Main frame inside a small outdoor quadcopter; 2,000 a year. Datum: centre of the four rotors, x forward, y left, z up from the deck, in mm.
- Arm posts at (±47, ±34): flange 16 x 1, top at z = 0; 5 mm pilot to z = -2.4, 0.1 short of the underside. Each brings 0.6 N m.
- Arm stops about the front left post: faces at 208.2°, radius 11.6 to 18.5, and at 234.8°, radius 11.6 to 16.5; others mirrored.
- Top plate at z = 10.1.
- Speed controller: 30.5 square pattern, underside z = 3; 2.2 mm tapping screws.
- Hull screws, 2.2 mm tapping, from above: (-21.5 and 43, ±22). Leg screws, M2: (36 and 58, ±32.5).
- Canopy, M2 from below: (78, ±6), (-68, ±9), meeting at z = 6.
- Battery plug, 16 x 16, x = 57 to 73; screws (65, ±11.5).
- Motor leads, 2.8 across, gripped at (±45, ±8, 7.1).
- Slide switch 8.5 x 3.7 x 3.5 at (9.6, -25.6, 8.2); lamp lead at (-5, 22.4).

So many neighbours meet here that one moulding in PA6-GF30 replaces a frame of brackets. The post pilots fix the floor at 2.5 mm. Seats 1 mm deep take the post flanges, which spread the 0.6 N m over 16 mm of nylon.

Four blocks rise to the top plate. Their side faces stop the arms and their tops carry the plate; each has a cored hole so that it does not sink. The forks for the motor leads have slots of 2.6 mm, which pinch the 2.8 mm sleeves ahead of their plugs.

Leg bosses add 1.8 mm to the floor, enough for 4 mm inserts. The canopy pillars are hollow from below, with a 2 mm web for each screw head to bear on. Large windows lighten the floor, and one lets the battery plug drop through with its leads on. Bow and stern rise as tubs with 1.8 mm walls and carry four slotted tabs.

The model, in FreeCAD:

```python
"""Chassis. Here z counts from the ground: the deck, z = 0 in the brief, lies at z = 53."""

import math
import FreeCAD as App
import Part
from FreeCAD import Vector

PIVOT_X, PIVOT_Y = 47, 34
ARM_ANGLE, FOLD = 44, 125  # open arm against the x axis; how far it folds
CORNERS = [(1, -1), (1, 1), (-1, 1), (-1, -1)]  # front right, front left, rear left, rear right
DRAFT = 1  # degrees, on bosses and slots; ribs and cores have 0.5, the stop blocks 0.6
FLOOR_Z, FLOOR_T = 50.5, 2.5
DECK_Z = FLOOR_Z + FLOOR_T
WAIST_X, WAIST_Y, BLOCK_Y = 20.5, 24.8, 25.9
LUG_R = 11.5
TUB_X, TUB_WALL, TUB_FLARE = 62, 1.8, 0.4
BOW = [(TUB_X, 21.6), (70, 19.2), (79, 14.4), (83, 9.5)]
STERN = [(-TUB_X, 21.6), (-70, 19), (-77, 15.5)]
BOW_TOP, STERN_TOP = 63.5, 60.8
TAB_T, TAB_SLOT = 4, (5, 1.8)
FRONT_TAB_Z, REAR_TAB_Z = 59.4, 54.5
FRONT_TAB = [(64, 20.2), (65, 21.8), (78, 24.4), (85.3, 23.4), (85.5, 20.2), (79, 19.4), (75.5, 15.6), (70, 18.4)]
REAR_TAB = [(-63.5, 20.2), (-64, 23.5), (-76, 28.5), (-85, 28.2), (-85, 25), (-79, 24), (-74.5, 16), (-70, 18.2)]
FRONT_TAB_EYE, REAR_TAB_EYE = (77, 21.5, 12), (-75, 25, -22)  # x, y, angle
TUBS = [(BOW, BOW_TOP, FRONT_TAB, FRONT_TAB_Z, FRONT_TAB_EYE), (STERN, STERN_TOP, REAR_TAB, REAR_TAB_Z, REAR_TAB_EYE)]
STOP_IN, STOP_OUT, STOP_CORE = 11.6, 18.5, 2.4  # radii about the pivot; cored hole
FLOOR_WINDOWS = [(0, 22, 24), (-32, 18, 25), (32, 18, 25), (-54.5, 11, 24)]  # x, length, width
CLAMP_X, CLAMP_T, CLAMP_POST, CLAMP_SLOT = 45, 2, 2, 2.6  # forks that pinch the motor leads ahead of their plugs
CANOPY_SCREWS = [(78, 6), (78, -6), (-68, 9), (-68, -9)]
PILLAR_D, PILLAR_TOP, PILLAR_BORE, PILLAR_WEB = 7.6, 59, 4.4, 2
PILLAR_HOLE = 2.6  # ISO 273 coarse for M2
HULL_SCREWS = [(x, y) for x in (-21.5, 43) for y in (-22, 22)]
M2_CLEAR = 2.2
TAPPING_CLEAR = 2.4
TAPPING_PILOT = 1.8
LEAD_IN = 0.3
ARM_T = 3
SHOULDER_ANGLE = 39
HEEL_R = 15.5
HEEL_ANGLE = 191
FLANGE_D = 16
FLANGE_T = 1
POST_PILOT_D = 5
SHIM_T, ARM_STEP = 0.2, 6.7  # the front arms lie so much higher than the rear ones
REAR_ARM_Z = DECK_Z + SHIM_T
PLATE_Z = REAR_ARM_Z + ARM_STEP + ARM_T + SHIM_T
FRONT_LEG_Y = 36
FRONT_LEG_SCREW = (11, -3.5)
LEG_BOSS_H = 1.8
RIM_Z = 66.7
BOSS_D = 5.6
INSERT_D = 3
SWITCH_X = 9.6
LEAD_X, LEAD_Y, LEAD_HOLE = -5, 22.4, (10, 4)  # the way of the lamp lead, which passes its plug
PACK, PACK_X = (105, 36, 26), -48
PACK_FRONT = PACK_X + PACK[0]
XT60 = (16, 8.5)
XT60_L = 16
XT60_EAR_X = 65
XT60_EAR_Y = 11.5
STACK = 30.5  # the usual hole pattern of a flight stack
ESC_Z = 56
ESC_T = 1.6
ESC_BOSS_D = 5
MOTOR_PLUG, MOTOR_PLUG_Y = (9, 10, 5), 8
SWITCH = (8.5, 3.7, 3.5)
SWITCH_Y, CRADLE_T = -25.6, 1.4  # the face from which its lever stands out


def polar(r, angle, about=(0, 0)):
    return about[0] + r * math.cos(math.radians(angle)), about[1] + r * math.sin(math.radians(angle))


def slope(angle):
    return math.tan(math.radians(angle))


def both_sides(half):
    """A closed outline from its left half."""
    return [*half, *((x, -y) for x, y in reversed(half))]


def at_height(points, z):
    return [Vector(x, y, z) for x, y in points]


def outline(points, z):
    """A closed wire at height z."""
    return Part.makePolygon(at_height([*points, points[0]], z))


def grown(points, distance):
    """A closed outline with its sides moved outward and its corners kept sharp."""
    before, after = [points[-1], *points[:-1]], [*points[1:], points[0]]
    area = sum(x0 * y1 - x1 * y0 for (x0, y0), (x1, y1) in zip(points, after))
    if area < 0:
        distance = -distance
    moved = []
    for (xa, ya), (x, y), (xb, yb) in zip(before, points, after):
        la, lb = math.hypot(x - xa, y - ya), math.hypot(xb - x, yb - y)
        ax, ay = (y - ya) / la, (xa - x) / la
        bx, by = (yb - y) / lb, (x - xb) / lb
        k = distance / (1 + ax * bx + ay * by)
        moved.append((x + k * (ax + bx), y + k * (ay + by)))
    return moved


def drafted(points, z0, z1, draft):
    """A prism that stands on z0 and narrows toward z1; with a negative draft it widens."""
    return Part.makeLoft([outline(points, z0), outline(grown(points, -(z1 - z0) * slope(draft)), z1)], True, True)


def across(points, reach=200):
    """A side view (x, z) drawn right through the product."""
    wire = Part.makePolygon([Vector(x, -reach, z) for x, z in [*points, points[0]]])
    return Part.Face(wire).extrude(Vector(0, 2 * reach, 0))


def peg(d, z0, z1, at=(0, 0), draft=0.5):
    """A moulded boss or core pin, d across at z0, which narrows toward z1."""
    return Part.makeCone(d / 2, d / 2 - abs(z1 - z0) * slope(draft), abs(z1 - z0), Vector(*at, z0), Vector(0, 0, z1 - z0))


def rod(d, z0, z1, at=(0, 0)):
    return Part.makeCylinder(d / 2, abs(z1 - z0), Vector(*at, min(z0, z1)))


def lead_in(d, z, way, at=(0, 0)):
    """The chamfer at the mouth of a hole that runs from z up (1) or down (-1)."""
    return Part.makeCone(d / 2 + LEAD_IN, d / 2 - 0.1, LEAD_IN + 0.1, Vector(*at, z), Vector(0, 0, way))


STOP_FOLDED, STOP_OPEN = ARM_ANGLE + SHOULDER_ANGLE + FOLD + 0.2, ARM_ANGLE + HEEL_ANGLE - 0.2  # the faces of the stop block
PIVOTS = [(sx * PIVOT_X, sy * PIVOT_Y) for sx, sy in CORNERS]
ESC_HOLES = [(sx * STACK / 2, sy * STACK / 2) for sx, sy in CORNERS]
LEG_SCREWS = [(PIVOT_X + k * FRONT_LEG_SCREW[0], sy * (FRONT_LEG_Y + FRONT_LEG_SCREW[1])) for sy in (-1, 1) for k in (-1, 1)]
XT60_SCREWS = [(XT60_EAR_X, -XT60_EAR_Y), (XT60_EAR_X, XT60_EAR_Y)]
MOTOR_PLUG_Z = ESC_Z + ESC_T + MOTOR_PLUG[2] / 2
SWITCH_Z = PLATE_Z - 0.1 - SWITCH[1] / 2


def tub(plan, widest, top, inset=0.0, floor=FLOOR_Z):
    """The bow or stern of the chassis, which flares up to its tabs; or what lies inset from its outer face."""
    way = math.copysign(1, plan[0][0])
    (x0, y0), (x1, y1) = plan[:2]
    start = (x0 - way * 3, y0 + 3 * (y0 - y1) / abs(x1 - x0))
    points = both_sides([start, *plan[1:]])
    levels = []
    for z, off in ((floor, -inset), (widest, TUB_FLARE - inset * 1.1), (top, TUB_FLARE - 0.1 - inset * 0.95)):
        levels.append(outline(grown(points, off), z))
    return Part.makeLoft(levels, True, True)


def past_tub_start(way):
    return across([(way * (TUB_X - 0.2), FLOOR_Z - 1), (way * (TUB_X + 0.8), RIM_Z), (way * 150, RIM_Z), (way * 150, FLOOR_Z - 1)])


def slot(length, width, z, eye):
    """The closed wire of a slot at height z; eye gives its x, y and angle."""
    r, c = width / 2, (length - width) / 2
    wire = Part.Wire([
        Part.LineSegment(Vector(-c, -r, 0), Vector(c, -r, 0)).toShape(),
        Part.Arc(Vector(c, -r, 0), Vector(c + r, 0, 0), Vector(c, r, 0)).toShape(),
        Part.LineSegment(Vector(c, r, 0), Vector(-c, r, 0)).toShape(),
        Part.Arc(Vector(-c, r, 0), Vector(-c - r, 0, 0), Vector(-c, -r, 0)).toShape(),
    ])
    wire.Placement = App.Placement(Vector(eye[0], eye[1], z), App.Rotation(Vector(0, 0, 1), eye[2]))
    return wire


def stop_block():
    """The heel of the open arm meets one face, the shoulder of the folded arm the other."""
    pivot, folded, opened = (PIVOT_X, PIVOT_Y), STOP_FOLDED, STOP_OPEN
    inner = BLOCK_Y - 1.6
    return [polar(STOP_IN, folded, pivot), polar(STOP_OUT, folded, pivot), (26.5, BLOCK_Y), (WAIST_X, BLOCK_Y), (WAIST_X, inner), (26, inner), (31, 22),
            polar(HEEL_R + 1, opened, pivot), polar(STOP_IN, opened, pivot)]


def wall(x0, x1, y0, y1, z0, z1):
    """A moulded rib that stands on z0, with its draft."""
    return drafted([(x0, y0), (x1, y0), (x1, y1), (x0, y1)], z0, z1, 0.5)


def window(length, width, r, at):
    """What a window with rounded corners takes out of the floor."""
    box = Part.makeBox(length, width, FLOOR_T, Vector(at[0] - length / 2, at[1] - width / 2, FLOOR_Z))
    return box.makeFillet(r, [e for e in box.Edges if e.BoundBox.ZLength > FLOOR_T / 2])


pivot = (PIVOT_X, PIVOT_Y)
lug = [polar(LUG_R, a, pivot) for a in (135, 80, 25)]
quarter = Part.Face(Part.Wire([
    Part.makePolygon(at_height([(0, 0), (0, WAIST_Y), (WAIST_X - 0.2, WAIST_Y), (WAIST_X - 0.2, BLOCK_Y + 0.2),
                                (lug[0][0] - lug[0][1] + BLOCK_Y + 0.2, BLOCK_Y + 0.2), lug[0]], FLOOR_Z)),
    Part.Arc(*at_height(lug, FLOOR_Z)).toShape(),
    Part.makePolygon(at_height([lug[2], (TUB_X - 0.6, 30.5), (TUB_X - 0.6, 22.4), (TUB_X + 0.2, 20.6), (TUB_X + 1, 20), (TUB_X + 1, 0), (0, 0)], FLOOR_Z)),
])).extrude(Vector(0, 0, FLOOR_T))
left = quarter.fuse(quarter.mirror(Vector(0, 0, 0), Vector(1, 0, 0)))
chassis = left.fuse([left.mirror(Vector(0, 0, 0), Vector(0, 1, 0)), *(rod(BOSS_D + 0.2, FLOOR_Z, DECK_Z, at) for at in LEG_SCREWS)])
chassis = chassis.removeSplitter()

for plan, top, tab, z, eye in TUBS:
    widest = z + TAB_T / 2
    shell = tub(plan, widest, top).common(past_tub_start(math.copysign(1, tab[0][0])))
    shell = shell.cut(tub(plan, widest, top + 1, TUB_WALL, DECK_Z))
    chassis = chassis.fuse(shell).removeSplitter()
    horn = Part.Face(outline(tab, z)).extrude(Vector(0, 0, TAB_T))
    horn = horn.makeChamfer(0.5, [e for e in horn.Edges if e.BoundBox.ZLength < TAB_T / 2])
    length, width = TAB_SLOT
    flare = TAB_T * slope(DRAFT)
    horn = horn.cut(Part.makeLoft([
        slot(length + flare, width + flare, z, eye),
        slot(length, width, widest, eye),
        slot(length + flare, width + flare, z + TAB_T, eye),
    ], True, True))
    chassis = chassis.fuse([horn, horn.mirror(Vector(0, 0, 0), Vector(0, 1, 0))]).removeSplitter()

for sx, sy in CORNERS:
    block = drafted([(sx * x, sy * y) for x, y in stop_block()], DECK_Z, PLATE_Z, 0.6)
    x, y = polar(HEEL_R - 1, 221, pivot)
    block = block.cut(peg(STOP_CORE, PLATE_Z, DECK_Z, (sx * x, sy * y)))
    x0, x1, y, half = sx * CLAMP_X - CLAMP_T / 2, sx * CLAMP_X + CLAMP_T / 2, sy * MOTOR_PLUG_Y, CLAMP_SLOT / 2 + CLAMP_POST
    clamp = wall(x0, x1, y - half, y + half, DECK_Z, PLATE_Z - 0.2)
    r, mouth, mouth_z = CLAMP_SLOT / 2, CLAMP_SLOT / 2 + 2 * CLAMP_SLOT * slope(DRAFT), MOTOR_PLUG_Z + 2 * CLAMP_SLOT
    right, bottom, left = Vector(x0, y + r, MOTOR_PLUG_Z), Vector(x0, y, MOTOR_PLUG_Z - r), Vector(x0, y - r, MOTOR_PLUG_Z)
    gap = Part.Face(Part.Wire([
        Part.Arc(left, bottom, right).toShape(),
        Part.makePolygon([right, Vector(x0, y + mouth, mouth_z), Vector(x0, y - mouth, mouth_z), left]),
    ])).extrude(Vector(CLAMP_T, 0, 0))
    chassis = chassis.fuse([block, clamp.cut(gap)])

# seats of the posts
chassis = chassis.cut([rod(FLANGE_D + 0.2, DECK_Z - FLANGE_T, DECK_Z, at) for at in PIVOTS])

chassis = chassis.fuse([peg(BOSS_D, DECK_Z, DECK_Z + LEG_BOSS_H, at, DRAFT) for at in LEG_SCREWS])
chassis = chassis.cut([rod(INSERT_D, FLOOR_Z, DECK_Z + LEG_BOSS_H, at) for at in LEG_SCREWS])

half, back = SWITCH[0] / 2 + 0.05, SWITCH_Y + SWITCH[2] + 0.1  # the cradle of the switch
cradle = wall(SWITCH_X - half - CRADLE_T, SWITCH_X + half + CRADLE_T, -WAIST_Y + 0.1, back + CRADLE_T, DECK_Z, PLATE_Z - 0.2)
inner = half - 1.2
front, rear = back - SWITCH[2] - 1, back + CRADLE_T + 0.5
seat_z = SWITCH_Z - SWITCH[1] / 2
cradle = cradle.cut(drafted([
    (SWITCH_X - half, front), (SWITCH_X + half, front), (SWITCH_X + half, back), (SWITCH_X + inner, back),
    (SWITCH_X + inner, rear), (SWITCH_X - inner, rear), (SWITCH_X - inner, back), (SWITCH_X - half, back),
], seat_z, seat_z + SWITCH[1] + 1, -0.5))
front, rear = back - 0.6 - SWITCH[2], back - 0.6
cradle = cradle.cut(drafted([
    (SWITCH_X - inner, front), (SWITCH_X + inner, front), (SWITCH_X + inner, rear), (SWITCH_X - inner, rear),
], DECK_Z, SWITCH_Z, -0.5))
chassis = chassis.fuse(cradle)

for at in ESC_HOLES:
    chassis = chassis.fuse(peg(ESC_BOSS_D, DECK_Z, ESC_Z, at, DRAFT))
    chassis = chassis.cut([peg(TAPPING_PILOT, ESC_Z, FLOOR_Z, at), lead_in(TAPPING_PILOT, ESC_Z, -1, at)])
for at in CANOPY_SCREWS:
    chassis = chassis.fuse(peg(PILLAR_D, DECK_Z, PILLAR_TOP, at, DRAFT))
    chassis = chassis.cut([peg(PILLAR_BORE + 0.2, FLOOR_Z, PILLAR_TOP - PILLAR_WEB, at), rod(PILLAR_HOLE, FLOOR_Z, PILLAR_TOP, at)])

openings = [window(length, width, 4, (x, 0)) for x, length, width in FLOOR_WINDOWS]
openings.append(window(XT60_L + 0.4, XT60[0] + 0.4, 0.5, (PACK_FRONT + XT60_L / 2, 0)))  # the battery plug drops through, with its leads on
openings.append(window(LEAD_HOLE[0], 2 * (WAIST_Y - LEAD_Y) + LEAD_HOLE[1], 1.5, (LEAD_X, WAIST_Y)))
for places, d in ((PIVOTS, POST_PILOT_D + 0.1), (HULL_SCREWS, TAPPING_CLEAR), (XT60_SCREWS, M2_CLEAR)):
    openings += [rod(d, FLOOR_Z, DECK_Z, at) for at in places]
chassis = chassis.cut(openings)

result = chassis.removeSplitter()
Part.show(result)
```
